Near the rear of a drone's boom a lift motor hangs below the tubes, and the tail is carried past it. Design the piece that joins the two tubes and holds the motor. The datum is where the motor's axis meets the tubes' axis.

- Boom tube, 30 x 1.2 mm, ends 41 ahead, and has a 3 mm pin hole in its underside, 12 from that end. Tail tube, 28 x 1 mm, starts 41 behind. Both are aluminium.
- The motor is 56 mm in diameter. Its base lies level with the tubes' axis, with four M3 threads on a 25 mm circle, at 45° to the tubes. Its three 4 mm leads go forward into the boom tube and need 36 mm from the axis.
- A cover plate above stands on four 5.8 mm posts in line with the threads, 7 mm above the axis. The motor's screws pass through them.
- A 3 mm lead runs from the boom tube to the tail tube.
- Loads: 60 N up at the motor, 1.7 N m of torque, and 35 N from the tail 369 mm behind.
- Motor heat must get away.
- 48 a year.

The tail's load has to pass over a motor that takes away everything below the axis, so the upper half must do the work alone. The mount is turned from 30 mm 7075 bar, which is strong and leads the motor's heat into the tubes.

Below the axis it is milled flat, from 36 mm ahead to 30 behind, which clears the motor by 2 mm and gives its leads the 36 mm they need. The weakest section is at the screw holes, with a modulus of about 410 mm³. The tail's 13.2 N m gives 32 MPa there.

Turned plugs enter the tubes, 35 mm long at the front and 30 at the rear, with 0.1 mm a side for epoxy. A 3 mm pin hole in the front plug sets the angle. The plugs are bored to save weight, and a 10 mm duct along the axis lets the tail's lead pass over the motor. Four 6 mm spot faces take the posts, so the screws clamp only metal.

The motor's leads pass through a 14 mm bore ahead of the duct. Sharp edges on this bore, on the duct or on the 22 mm bores at the plugs' free ends could cut the leads' insulation as the boom shakes, and so stop the motor. Wherever a lead crosses them, they are rounded by 0.5 mm.

The part in CadQuery (millimetres):

```python
"""Rear motor mount. The origin is the brief's datum; z runs aft along the tubes' axis, and y down."""

import math
import cadquery as cq

BOOM_Z = 277
ROTOR_Y = (117, 1041)
BOOM_TUBE = (30, 1.2)
BOOM_TUBE_Y = (480, 1000)
TAIL_TUBE = (28, 1)
TAIL_TUBE_Y = (1082, 1232)
MOTOR_Z = 277
REAR_MOUNT_D = BOOM_TUBE[0]
MOUNT_PLUG = 35
MOUNT_BORE = 14
MOUNT_DUCT = 10
MOUNT_PIN = (3, 4, 12)
MOUNT_SEAT = MOTOR_Z - BOOM_Z
MOUNT_SPOT = 7
MOUNT_GAP = (30, 36)
SPOT_D = 6
LEAD_ROUND = 0.5  # radius of the bores' edges where leads cross them
LIFT_MOTOR_PCD = 25


def turned(section):
    profile = cq.Workplane("XZ").moveTo(*section[0])
    for r, z, *radius in section[1:]:
        profile = profile.radiusArc((r, z), radius[0]) if radius else profile.lineTo(r, z)
    return profile.close().revolve(360, (0, 0), (0, 1))


MOUNT_TAIL = 30
MOUNT_ENDS = (BOOM_TUBE_Y[1] - ROTOR_Y[1], TAIL_TUBE_Y[0] - ROTOR_Y[1])  # the shoulders on which the tubes stop


def tube_plug(size, shoulder, length):
    """(radius, z) of a plug that is bonded into a tube, from its chamfered end to the shoulder."""
    radius, end = size[0] / 2 - size[1] - 0.1, shoulder + length
    return [(radius - 0.5, end), (radius, end - math.copysign(1, length)), (radius, shoulder)]


def lip(r, z, way):
    """(radius, z) along the rounded edge of a bore that opens toward `way` at z."""
    inner, outer = (r, z - way * LEAD_ROUND), (r + LEAD_ROUND, z)
    return [outer, (*inner, -LEAD_ROUND)] if way > 0 else [inner, (*outer, -LEAD_ROUND)]


REAR_PLUG = tube_plug(BOOM_TUBE, MOUNT_ENDS[0], -MOUNT_PLUG)
TAIL_TUBE_PLUG = tube_plug(TAIL_TUBE, MOUNT_ENDS[1], MOUNT_TAIL)
TAIL_BORE, PLUG_BORE = (22, MOUNT_GAP[0] + 5), (22, MOUNT_ENDS[0] - 2)  # size and floor of the bores in the rear mount's plugs
REAR_MOUNT = [
    *lip(MOUNT_DUCT / 2, -MOUNT_GAP[0], -1),
    (MOUNT_BORE / 2, -MOUNT_GAP[0]),
    *lip(MOUNT_BORE / 2, PLUG_BORE[1], -1),
    (PLUG_BORE[0] / 2, PLUG_BORE[1]),
    *lip(PLUG_BORE[0] / 2, REAR_PLUG[0][1], -1),
    *REAR_PLUG,
    (REAR_MOUNT_D / 2, MOUNT_ENDS[0]),
    (REAR_MOUNT_D / 2, MOUNT_ENDS[1]),
    *TAIL_TUBE_PLUG[::-1],
    *lip(TAIL_BORE[0] / 2, TAIL_TUBE_PLUG[0][1], 1),
    (TAIL_BORE[0] / 2, TAIL_BORE[1]),
    *lip(MOUNT_DUCT / 2, TAIL_BORE[1], 1),
]
gap = (-MOUNT_GAP[1], MOUNT_GAP[0])
# What is milled away below the axis; it leaves the edges of duct and bore rounded
room = turned([
    (0, gap[0] - LEAD_ROUND),
    (0, gap[1] + LEAD_ROUND),
    *lip(MOUNT_DUCT / 2, gap[1], -1),
    (18, gap[1]),
    (18, gap[0]),
    *lip(MOUNT_BORE / 2, gap[0], 1),
])
room = room.intersect(
    cq.Workplane("XY")
    .box(40, 20 + MOUNT_SEAT, 80, centered=(True, False, True))
    .translate((0, -MOUNT_SEAT, 0))
)
pin = BOOM_TUBE_Y[1] - MOUNT_PIN[2] - ROTOR_Y[1]

screws = cq.Workplane("XZ").polarArray(LIFT_MOTOR_PCD / 2, 45, 360, 4).circle(3.4 / 2).extrude(20)
spots = (
    cq.Workplane("XZ", origin=(0, -MOUNT_SPOT, 0))
    .polarArray(LIFT_MOTOR_PCD / 2, 45, 360, 4)
    .circle(SPOT_D / 2)
    .extrude(20 - MOUNT_SPOT)
)
pin_hole = cq.Workplane("XZ").center(0, pin).circle(MOUNT_PIN[0] / 2).extrude(-20)

result = turned(REAR_MOUNT).cut(room).cut(screws).cut(spots).cut(pin_hole)
```
